The spray tank on our drone would hold far more than the aircraft can lift, so its filler must stop the filling at 5 L without a gauge or float.

Take z = 0 at the outside of the tank's roof. The roof is 3 mm HDPE with a 45 mm hole, and is flat out to 29 mm from the hole's centre. The 5 L level is at z = −68. The cap has an M52 × 2 internal thread from z = 8 to 16.7 and a flat rubber gasket, 39 to 52.6 mm in diameter, whose face comes down to z = 18.7. Air leaves through a roof valve at 12 mbar, and a neck full to the brim must not open it. The joint to the tank must never leak crop chemicals. Twenty a year.

The neck doubles as the level stop: its tube runs down to z = −68, and once liquid covers the mouth the air above is shut in. The rim is at z = 19, so a brimful neck stands 87 mm high and presses with about 8.5 mbar, under the valve's 12.

I turn it from HDPE, because only the same plastic welds to the tank. A round part can be spin-welded: the 44.6 mm tube centres in the 45 mm hole, and a flange 58 mm across and 3 thick gives the weld its area.

The bore is 40 mm, for quick pouring, which leaves a 2.3 mm wall in the tube. Above the flange a 49 mm relief lets the threading tool run out, and M52 × 2 runs from z = 7 to the rim. The rim stands 0.3 mm past the gasket's face and squeezes it.

The model, in OpenSCAD:

```openscad
// Filler neck.

$fn = 96;

LEAD_IN = 0.5;
FILLER_HOLE = 45;
FILLER_THREAD = 52;
FILLER_BORE = 40;
NECK_FLANGE_D = 58;
FLANGE_T = 3;
NECK_THREAD_FROM = 7;
NECK_H = 19;
NECK_RELIEF_D = 49;
FILL_DEPTH = 68;  // the neck reaches down to the level of 5 L, where the trapped air stops the fill

NECK_PILOT_D = FILLER_HOLE - 0.4;

r = FILLER_THREAD / 2;
pilot = NECK_PILOT_D / 2;

module neck() {
    rotate_extrude()
        polygon([
            [FILLER_BORE / 2, -FILL_DEPTH],
            [pilot - LEAD_IN, -FILL_DEPTH],
            [pilot, LEAD_IN - FILL_DEPTH],
            [pilot, 0],
            [NECK_FLANGE_D / 2, 0],
            [NECK_FLANGE_D / 2, FLANGE_T],
            [NECK_RELIEF_D / 2, FLANGE_T],
            [NECK_RELIEF_D / 2, NECK_THREAD_FROM],
            [r, NECK_THREAD_FROM],
            [r, NECK_H - 1.5],
            [r - 1.5, NECK_H],
            [FILLER_BORE / 2, NECK_H]
        ]);
}

neck();
```
